Background: a safety scanner sits behind the bumper of a driverless truck and needs a roof that also survives being stepped on.

Needs, in mm back from the steering axis, across from the middle plane and up from the floor:
- The roof rests at height 188 on a 6 thick upright plate, outer face 254 back and ends at ±171, and on two 10 thick lugs centred at ±176.
- It closes against the skirt, an arc of 430 radius whose rearmost point is 235 back.
- The scanner's shelf below reaches up to 151.
- One foot, 1 kN over a width of 100, may land on the outer edge.
- Lamps overhead reach 331 back; stay inside them.
- Hands and shoes touch the edge. One per truck, 40 trucks yearly.

A flat plate closes the gap from above. I cut it by laser from 4 mm S355 and weld it to skirt, lugs and bumper plate, so it needs no frame of its own.

The inner edge follows the skirt's 430 mm arc. That leaves the plate 43 mm deep in the middle and 83 mm at the ends, and 362 mm wide, flush with the outsides of the lugs.

The outer edge runs 24 mm past the bumper plate as a lip. A 1 kN foot on 100 mm of that lip gives 24 Nm on a section modulus of 267 mm³, or 90 MPa, so 4 mm is enough without a folded edge. The two outer corners have 6 mm radii, and the cut edges get a 0.3 mm chamfer by hand because people touch them.

The part in CadQuery (millimetres):

```python
"""Bumper step. Its underside is z = 0, 188 above the floor; x = 0 lies 710 in front of the steering axis, and the truck's rear is toward -x."""

import math
import cadquery as cq

HALF_WIDTH = 356
PLAN_KNEE_X = -780
PLAN_TURN = 51
PLAN_CROWN_R = 430
PLATE_T = 10
BUMPER_X = -976
BUMPER_Y = 176
EDGE_BREAK = 0.3  # on cut edges that a hand meets, where the piece is too large to tumble


def sin(angle):
    return math.sin(math.radians(angle))


def tan(angle):
    return math.tan(math.radians(angle))


def skirt_x(y):
    """The outside of the skirt's crown."""
    centre = PLAN_KNEE_X - HALF_WIDTH / tan(PLAN_TURN) + PLAN_CROWN_R / sin(PLAN_TURN)
    return centre - math.sqrt(PLAN_CROWN_R ** 2 - y ** 2)


def make_bumper_step(edge=EDGE_BREAK):
    half = BUMPER_Y + PLATE_T / 2
    part = (
        cq.Workplane("XY")
        .moveTo(BUMPER_X - 12, -half)
        .lineTo(skirt_x(half), -half)
        .threePointArc((skirt_x(0), 0), (skirt_x(half), half))
        .lineTo(BUMPER_X - 12, half)
        .close()
        .extrude(4)
        .edges("|Z and <X")
        .fillet(6)
    )
    if edge:
        part = part.faces("|Z").edges().chamfer(edge)
    return part


result = make_bumper_step()
```
